Each telescopic leg of our motion platform needs a piece that closes the top of its barrel, guides the rod and takes the blow when the leg overruns. We need 6 a year.

Datum: the top face of the guide head, on the leg's axis, up positive.
- Guide head: 268 mm outside, bore 239 mm down to −80 mm, twelve M6 threads on a 253 mm circle.
- Guide bush, to be pressed in: 145.06 mm outside, 75 mm long. The rod through it is 130 mm and slides at up to 1 m/s.
- Wiper gland: seats at +10 mm with a spigot of 144.95 × 5 mm. Its flange has holes over the head's threads.
- Buffer: a polyurethane ring, 230 mm outside and 140 mm inside, to be bonded on at −80 mm.

In an overrun the buffer pushes upward with up to 100 kN. Indoors, light grease.

One piece has to hold the bush in line with the barrel and pass 100 kN into the head. It is turned from hollow 6061-T6 bar, drilled in a jig and anodised.

A spigot of 238.9 mm fills the head's bore over its full 80 mm, with 0.1 mm of play, and centres the bush. The flange, clamped flat on the head's top face, sets the bush's direction, so its underside is turned square to the bush seat. The spigot's lower face backs the buffer.

The bush seat is 145 mm, which gives 0.06 mm of press. It is 80 mm deep: 75 for the bush and 5 for the gland's spigot. Below it a 10 mm shoulder with a 134 mm bore stops the bush and clears the rod by 2 mm all round.

The 10 mm flange has twelve 6.6 mm holes, so the gland's screws clamp both pieces. At 100 kN each M6 carries 8.3 kN, or 415 MPa on 20.1 mm², which calls for class 8.8 or better. The flange's lever from screw circle to spigot is only 7 mm, and it bends at about 56 MPa.

The model, in CadQuery:

```python
"""Bush carrier. z runs up the leg from its lower joint: the guide head's top face, the brief's datum, lies at z = 2660."""

import cadquery as cq

SLIP = 0.05
HEAD_D = 268
HEAD_Z = 2510
GLAND_Z = 2670
SOCKET_DEEP = 70
BARREL_TOP = HEAD_Z + SOCKET_DEEP
CARRIER_T = 10
GLAND_PCD = 253
BUSH_D, BUSH_Z = 145, BARREL_TOP + 10
HEAD_BORE, HEAD_TOP = 239, GLAND_Z - CARRIER_T  # the piston passes through the head

spigot = (
    cq.Workplane("XY", origin=(0, 0, BARREL_TOP))
    .circle(HEAD_BORE / 2 - SLIP)
    .extrude(HEAD_TOP - BARREL_TOP)
    .faces("<Z").edges().chamfer(2)
)
flange = (
    cq.Workplane("XY", origin=(0, 0, HEAD_TOP))
    .circle(HEAD_D / 2)
    .extrude(CARRIER_T)
    .faces("<Z").edges().chamfer(0.5)
    .faces(">Z").edges().chamfer(1)
)

# Bush seat, open at the top, with a shoulder at its foot
carrier = (
    spigot.union(flange)
    .faces(">Z").workplane()
    .cboreHole(134, BUSH_D, GLAND_Z - BUSH_Z)
    .faces(">Z").edges(cq.selectors.RadiusNthSelector(0)).chamfer(1)
    .faces("<Z").edges(cq.selectors.RadiusNthSelector(0)).chamfer(1)
)

# A bolt circle, with its holes on both sides of the x axis
result = (
    carrier.faces(">Z").workplane()
    .polarArray(GLAND_PCD / 2, 15, 360, 12)
    .hole(6.6)
)
```
